Each pedal tube of an elliptical trainer hangs at its front end from a swing arm. The tube is a steel box 60 mm wide and 30 mm high with 8 mm corners. The arm's hub, 45 mm across and 55 mm wide, turns on a shaft whose centre lies 42 mm above the tube's centreline and 28 mm back from its end, and an M8 bolt through the shaft clamps it from both sides. This part, one on each side of the tube, joins the bolt to the tube. A heavy user puts 619 N on the pair, and because his foot stands off centre, one side may see about 800 N. Dies pay from 5,000 pieces; this one runs to 16,000 a year.

A flat plate welded to the tube's side is enough, because the tube's 60 mm width already leaves 2.5 mm beside the hub at each end.

I use 4 mm S235 with an 8.4 mm hole for the bolt. At the hole the plate is 44 mm wide, so 800 N over 35.5 x 4 mm is under 6 MPa, and the bolt bears on the hole with 25 MPa. The plate can still flex a little as the bolt draws the fork shut on the shaft.

The foot is 48 mm wide, inside the 28 mm of tube beyond the pivot. It reaches 46 mm below the hole, 19 mm down the tube's side, and so ends on the flat between the corners. The top is rounded at 20 mm. The same piece fits left and right. It is blanked and pierced in one stroke, which keeps hole and outline true, and coated after welding.

The model, in CadQuery:

```python
"""Fork cheek."""

import cadquery as cq

FORK_RISE = 42
FORK_CHEEK = [(-24, -FORK_RISE - 4), (24, -FORK_RISE - 4), (21, 21), (-21, 21)]

result = (
    cq.Workplane("XY")
    .polyline(FORK_CHEEK)
    .close()
    .extrude(4)
    .edges("|Z")
    .edges("<Y")
    .fillet(3)
    .edges("|Z")
    .edges(">Y")
    .fillet(20)
    .faces(">Z")
    .workplane(origin=(0, 0, 0))
    .hole(8.4)
)
```
